- Job: side plate of a small walking figure. It ties the gearmotor to the chest and carries the fixed screw on which a slotted leg slides.
- Positions are back from the chest's front face and up from its lower edge.
- Two M3 motor screws at 12.25 and 29.75 mm back, 35.5 mm up; they clamp the plate and locate it.
- One M3 guide screw at 21 mm back, 62.5 mm up, clamped between 9 mm washers.
- The chest is 4 mm thick, with an opening 12.3 mm high and 5.2 mm wide, centred 51.5 mm up. Pupils fit and remove it by hand. A rubber O-ring, 7 x 2.5 mm, holds it on the plate; stretched, its cord is 2.4 mm thick.
- The crankshaft is at 21 mm back, 15 mm up; its hub has a radius of 7 mm.
- With the motor stalled, the leg pushes the guide screw with 1.8 N, 18 mm out from the plate's middle.
- Quantity: 4,000 a year, for dry classrooms.

Three screws and one edge joint lie in a single plane, so a flat plate is enough: 4 mm plywood, laser cut.

It runs from 4 to 38 mm back, 17 mm either side of the crankshaft, and from 30 to 70 mm up. The lower edge clears the crank hub by 8 mm. The guide screw lies 7.5 mm below the top edge, so its 9 mm washer bears fully on wood. At stall the washers pass 1.8 × 18 = 32 N mm into the plate.

All three holes are 3.1 mm, a close fit: the motor screws locate the plate, and the plate locates the guide screw. At the front a 12 mm tab passes through the chest, with notches for a rubber ring that comes off by hand. The top corners are rounded to 16 mm. That curve would cut into the tab's seat, so a straight shoulder 14 mm high is added there to bear on the back of the chest.

The model, in CadQuery:

```python
"""Flank."""

import cadquery as cq

T = 4
TAB_L = 8.6  # from the shoulder to the tip
TAB_LEAD = 1  # lead-in at the tip
NOTCH = 1.5  # depth of the ring's notches
GROOVE = 1.9  # from the panel to the tab's head: it squeezes the ring by 12 to 29% on plywood of 3.8 to 4.2
UNDERCUT = 0.3  # the notches start inside the panel, so that the ring bears on the panel
BODY_TAB = 12
FITTED_HOLE = 3.1  # where a screw also locates the plate: the two motor screws clock it within 0.35 degrees, 0.15 at its tab
MOUNT_AT, MOUNT_PITCH = 20.5, 17.5
SHAFT_Y, SHAFT_Z = 21, 15
MOUNT_Z = SHAFT_Z + MOUNT_AT
MOUNTS = [(SHAFT_Y + s * MOUNT_PITCH / 2, MOUNT_Z) for s in (-1, 1)]
CHEST_TAB_Z = 51.5
FLANK_BOTTOM, FLANK_TOP, FLANK_R = 30, 70, 16
GUIDE_Z = 62.5


def tab(width):
    """A tab along +y from its shoulder, notched for a ring beyond the panel that it passes."""
    edge, neck = width / 2, width / 2 - NOTCH
    half = [(edge, 0), (edge, T - UNDERCUT), (neck, T - UNDERCUT), (neck, T + GROOVE), (edge, T + GROOVE), (edge, TAB_L - TAB_LEAD), (edge - TAB_LEAD, TAB_L)]
    return cq.Workplane("XY").polyline(half + [(-x, y) for x, y in reversed(half)]).close().extrude(T)


back = 2 * SHAFT_Y - T
plate = (
    cq.Workplane("XY", origin=(T, FLANK_BOTTOM, 0))
    .box(back - T, FLANK_TOP - FLANK_BOTTOM, T, centered=False)
    .edges("|Z and <X and <Y").fillet(2)
    .edges("|Z and >X and <Y").fillet(8)
    .edges("|Z and >Y").fillet(FLANK_R)
)
# shoulder of the tab
shoulder = cq.Workplane("XY", origin=(T, CHEST_TAB_Z, 0)).box(FLANK_R / 2, BODY_TAB + 2, T, centered=(False, True, False))
chest_tab = tab(BODY_TAB).rotate((0, 0, 0), (0, 0, 1), 90).translate((T, CHEST_TAB_Z, 0))
holes = cq.Workplane("XY").pushPoints([*MOUNTS, (SHAFT_Y, GUIDE_Z)]).circle(FITTED_HOLE / 2).extrude(T)

result = plate.union(shoulder).union(chest_tab).cut(holes)
```
